Top cover of a round floor-cleaning robot, the face its owner sees and wipes. 100,000 a year. Datum: body centre on the flat deck below; y forward, z up.

- Six wells in the deck, 5.1 mm across and 4.5 deep, with 2.5 mm holes through their 1.8 mm floors, at (±115, −62), (±88, 92), (±24, 120).
- Three buttons at y = 14.5, −21.5, −53: diameters 25.5, 21.5, 18.5. Their flanges are 3 mm larger, with tops at z = 6.6, 6.6, 5.9 and a 2.6 mm notch on the left. Keep them in and stop them turning.
- In front, a moving bumper comes back to radius 141, and its ends to y = 4.4 there and 1.5 at x = ±155. It also rocks 1° about its nose, which brings its ends in to radius 138.6; play in its guides adds 0.2 mm.
- Behind, a rim of radius 155.3, open between x = ±91.3, where the lid may run out to radius 167.
- A latch surround there: 43.4 mm wide at y = −132.8, 53.4 at y = −168.
- 50 N from a hand, anywhere. No visible fasteners.

A visible shell at this volume is moulded in ABS, in a polished cavity. The top is 2.4 mm thick and the edge walls 1.8.

A hand's 50 N should reach the deck rather than bend the dome, so 1.3 mm ribs at x = ±44 and y = 62 stand on it. Six bosses of 4.6 mm drop into the wells and take screws from below, which leaves the top free of screws. Their pilot holes reach the top's underside: 6.1 mm deep at y = −62, 7.7 at y = 92 and 8 at y = 120. The screws need only 5.5 mm, but holes of that depth would end up to 2.5 mm short, and the solid plugs left there, 4.7 mm across, would show as sink marks in the polished face.

Each button bore is 0.4 mm wider than its button. A collar round it ends 0.25 mm above the flange and keeps the button in, and a 2 mm key enters the notch. The bore's mouth is dished, 2.2 mm wide.

The front edge has a radius of 137.5, so 3.5 mm remain when the bumper is pushed straight back. When it rocks, 1.1 mm remains at its ends, and 0.9 mm with the play in its guides taken up. A radius of 138.5 would leave only 0.1 mm there, less than the 0.2 mm of play, and the lid could rub. Behind, a tongue 182 mm wide covers the opening, cut out 0.3 mm clear of the latch surround. Two crescent ramps lead down to flatter wings at the sides.

The part in FreeCAD (millimetres):

```python
"""Lid. z = 0 is the floor, 68 below the deck."""

import FreeCAD as App
import Part
from FreeCAD import Vector
from math import asin, cos, degrees, radians, sin, sqrt, tan

WALL, THIN, RIB = 2.4, 1.8, 1.3  # top, edge walls and ribs
DRAFT = 0.6  # degrees on hidden faces
PLAY = 0.2  # between moulded pieces
SMALL_PILOT = 1.7
SMALL_BOSS = 4.6
SKIRT_R, SKIRT_Z, SIDE_DRAFT = 167, 22, 3
CROWN_Z, DOME_R, DOME_EDGE, SHOULDER_R = 78, 1850, 155.4, 9.5
LID_R, NECK_R, TONGUE_X = 155, 137.5, 91  # the neck clears the bumper's ends when it rocks
LID_STEP = ((NECK_R, 3), (LID_R, -2.5))
WING_TOP, WING_R = (-34, 24, 75.4), 4350  # the flatter dome of the right wing
CRESCENT_AT, CRESCENT_R, CRESCENT_SLOPE = (233, -51), 161, 13
DECK_Z = 68  # top of the deck that carries the lid
BUTTONS = {"Auto": (14.5, 25.5), "Spot": (-21.5, 21.5), "Dock": (-53, 18.5)}  # y, diameter
BUTTON_DISH = 2.2
SURROUND = ((21.5, -133), (26.5, -168))  # the right flank of the latch surround
SURROUND_R = 6
SEAM_Z = 36
LID_BOSSES, LID_CUP_Z = ((115, -62), (88, 92), (24, 120)), 63.5  # right side
LID_PILOTS = (6.1, 7.7, 8)  # depths at which the bosses' pilot holes reach the top's underside
BUTTON_FLOAT = 0.25
SIDES = (1, -1)


def slope(angle):
    return tan(radians(angle))


def polar(radius, angle, centre=(0, 0)):
    return centre[0] + radius * cos(radians(angle)), centre[1] + radius * sin(radians(angle))


def paired(*points):
    """Each point of the right side, and its mirror image."""
    return [(side * x, *rest) for x, *rest in points for side in SIDES]


def post(at, d, root, tip):
    """A round post that hangs along z, d across at its tip and wider at its root."""
    high = root - tip
    return Part.makeCone(d / 2, d / 2 + high * slope(DRAFT), high, Vector(*at, tip))


def pad(root, tip, draft, plan):
    """Lofts a plan from z = root to z = tip; it narrows on the way. plan(grow) gives its wire."""
    lower = plan(0).translated(Vector(0, 0, root))
    upper = plan(-abs(tip - root) * slope(draft)).translated(Vector(0, 0, tip))
    return Part.makeLoft([lower, upper], True, True)


def block(x, y, root, tip):
    """A block that spans x and y at its tip and is wider at its root."""
    wider = abs(tip - root) * slope(DRAFT)
    corners = (x[0], y[0]), (x[1], y[0]), (x[1], y[1]), (x[0], y[1])
    return pad(root, tip, DRAFT, lambda grow: outline(wider + grow, *corners))


def span(size, middle=0):
    return middle - size / 2, middle + size / 2


def outline(grow, *points):
    """A convex polygon with its sides moved out by grow; a third number on a point rounds that corner."""
    starts, ends, arcs = [], [], []
    for i, (u, v, *r) in enumerate(points):
        before, after = points[i - 1], points[(i + 1) % len(points)]
        a = Vector(before[0] - u, before[1] - v, 0).normalize()
        b = Vector(after[0] - u, after[1] - v, 0).normalize()
        half, inward = a.getAngle(b) / 2, (a + b).normalize()
        corner = Vector(u, v, 0) - inward * (grow / sin(half))
        if r:
            radius = r[0] + grow
            starts.append(corner + a * (radius / tan(half)))
            ends.append(corner + b * (radius / tan(half)))
            middle = corner + inward * (radius / sin(half) - radius)
            arcs.append(Part.Arc(starts[-1], middle, ends[-1]).toShape())
        else:
            starts.append(corner)
            ends.append(corner)
            arcs.append(None)
    edges = []
    for i, arc in enumerate(arcs):
        if arc:
            edges.append(arc)
        edges.append(Part.LineSegment(ends[i], starts[(i + 1) % len(points)]).toShape())
    return Part.Wire(edges)


def turned(at, *points):
    """Revolves an outline of (radius, z) about the upright axis through at."""
    corners = [Vector(r, 0, z) for r, z in points + points[:1]]
    solid = Part.Face(Part.makePolygon(corners)).revolve(Vector(0, 0, 0), Vector(0, 0, 1), 360)
    return solid.translated(Vector(*at, 0))


def pilot(at, mouth, deep, d):
    """The hole for a tapping screw, with its lead-in; it is d across where the thread bites."""
    r = lambda down: d / 2 + (3 - down) * slope(DRAFT)
    floor = mouth + deep
    return turned(at, (0, mouth), (d / 2 + 0.3, mouth), (r(0.4), mouth + 0.4), (r(deep), floor), (0, floor))


def ball(centre, radius):
    """A sphere with its poles and seam well away from its top."""
    solid = Part.makeSphere(radius)
    solid.Placement = App.Placement(Vector(*centre), App.Rotation(Vector(0, 1, 0), 90))
    return solid


def dome_z(r):
    return CROWN_Z - DOME_R + sqrt(DOME_R**2 - r**2)


def wall_r(z):
    return SKIRT_R - (z - SKIRT_Z) * slope(SIDE_DRAFT)


def hull(inset=0):
    """The round body from SEAM_Z up: wall, shoulder and dome."""
    r, centre = SHOULDER_R - inset, CROWN_Z - DOME_R
    tilt = asin(DOME_EDGE / (DOME_R - SHOULDER_R))
    middle = DOME_EDGE, centre + (DOME_R - SHOULDER_R) * cos(tilt)
    steep = 90 - degrees(tilt)
    top, bend, side = [
        Vector(u, 0, v) for u, v in (polar(r, angle, middle) for angle in (steep, (steep + SIDE_DRAFT) / 2, SIDE_DRAFT))
    ]
    dome = Part.makeCylinder(top.x, CROWN_Z + 1 - SEAM_Z, Vector(0, 0, SEAM_Z))
    dome = dome.common(ball((0, 0, centre), DOME_R - inset))
    wall = Part.makePolygon([top, Vector(top.x, 0, SEAM_Z), Vector(wall_r(SEAM_Z) - inset, 0, SEAM_Z), side])
    profile = Part.Wire(wall.Edges + [Part.Arc(side, bend, top).toShape()])
    ring = Part.Face(profile).revolve(Vector(0, 0, 0), Vector(0, 0, 1), 360)
    return dome.fuse(ring).removeSplitter()


def crown(inset=0):
    """The hull with its two lowered wings, each behind a crescent ramp."""
    x, y, z = WING_TOP
    low, high = z - 8 - inset, z + 6 - inset
    scoop = Part.makeCone(
        CRESCENT_R - 6 / slope(CRESCENT_SLOPE),
        CRESCENT_R + 8 / slope(CRESCENT_SLOPE),
        high - low,
        Vector(*CRESCENT_AT, low),
    )
    scoop = scoop.cut(ball((x, y, z - inset - WING_R), WING_R))
    return hull(inset).cut(scoop).cut(scoop.mirror(Vector(0, 0, 0), Vector(1, 0, 0)))


def surround_plan(grow=0):
    (x0, y0), (x1, y1) = SURROUND
    return (
        (x0 + grow, y0 + grow, SURROUND_R + grow),
        (-x0 - grow, y0 + grow, SURROUND_R + grow),
        (-x1 - grow, y1),
        (x1 + grow, y1),
    )


def lid_plan(inset, grow):
    """The wide front and the neck, with a rounded step between them."""
    (x0, y0), (x1, y1) = LID_STEP
    rim, neck, r = LID_R - inset + grow, NECK_R - inset + grow, 4 + inset - grow
    along = Vector(x1 - x0, y1 - y0, 0).normalize()
    up = Vector(-along.y, along.x, 0)
    step = Vector(x0, y0 - inset, 0) + up * grow

    def reach(point, radius):
        """Where the line from point along the step meets a circle about the origin."""
        near = point.dot(along)
        return point + along * (sqrt(near**2 - point.dot(point) + radius**2) - near)

    def flip(point):
        return Vector(-point.x, point.y, 0)

    centre = reach(step + up * r, neck + r)
    corner, foot, side = reach(step, rim), centre - up * r, centre * (neck / (neck + r))
    bend = centre + (foot + side - centre * 2).normalize() * r
    edges = [
        Part.Arc(flip(corner), Vector(0, -rim, 0), corner),
        Part.LineSegment(corner, foot),
        Part.Arc(foot, bend, side),
        Part.Arc(side, Vector(0, neck, 0), flip(side)),
        Part.Arc(flip(side), flip(bend), flip(foot)),
        Part.LineSegment(flip(foot), flip(corner)),
    ]
    return Part.Wire([edge.toShape() for edge in edges])


def lid_pad(top, inset=0):
    """The lid's plan, raised from the deck to z = top."""
    body = pad(DECK_Z, top, 1, lambda grow: lid_plan(inset, grow))
    if not inset:
        tongue = (TONGUE_X, -100), (-TONGUE_X, -100), (-TONGUE_X, -170), (TONGUE_X, -170)
        body = body.fuse(pad(DECK_Z, top, 1, lambda grow: outline(grow, *tongue))).removeSplitter()
    # the gap round the latch widens upwards
    return body.cut(pad(DECK_Z, top, -1, lambda grow: outline(grow, *surround_plan(0.5 + inset))))


def button_stop(y):
    return round(dome_z(y) - WALL - 0.9, 1)


room = lid_pad(CROWN_Z, THIN).common(crown(WALL))
for side in SIDES:
    room = room.cut(block(span(RIB, side * 44), (-135, 110), CROWN_Z, DECK_Z))  # ribs that stand on the deck
room = room.cut(block(span(170), span(RIB, 62), CROWN_Z, DECK_Z))
for at in paired(*LID_BOSSES):  # the bosses run up into the dome
    room = room.cut(post(at, SMALL_BOSS, CROWN_Z, LID_CUP_Z))

lid = lid_pad(CROWN_Z + 1).common(crown()).cut(room)
for place, deep in zip(LID_BOSSES, LID_PILOTS):  # screw bosses, with no solid plug behind the polished face
    for at in paired(place):
        lid = lid.fuse(post(at, SMALL_BOSS, DECK_Z, LID_CUP_Z)).removeSplitter()
        lid = lid.cut(pilot(at, LID_CUP_Z, deep, SMALL_PILOT))
for y, d in BUTTONS.values():
    top, bore, stop = dome_z(y), d / 2 + PLAY, button_stop(y)
    low = stop + BUTTON_FLOAT
    collar = Part.makeCylinder((d + 5) / 2, top - WALL / 2 - low, Vector(0, y, low))  # collar that keeps the button in
    key = Part.makeBox(1.5, 2, 1.9, Vector(-d / 2 - 2.2, y - 1, stop - 1.4))  # key
    lid = lid.fuse(collar).fuse(key).removeSplitter()
    lid = lid.cut(
        turned((0, y), (0, DECK_Z), (bore, DECK_Z), (bore, top - 1), (bore + 2 * BUTTON_DISH, top + 1), (0, top + 1))
    )

result = lid.removeSplitter()
Part.show(result)
```
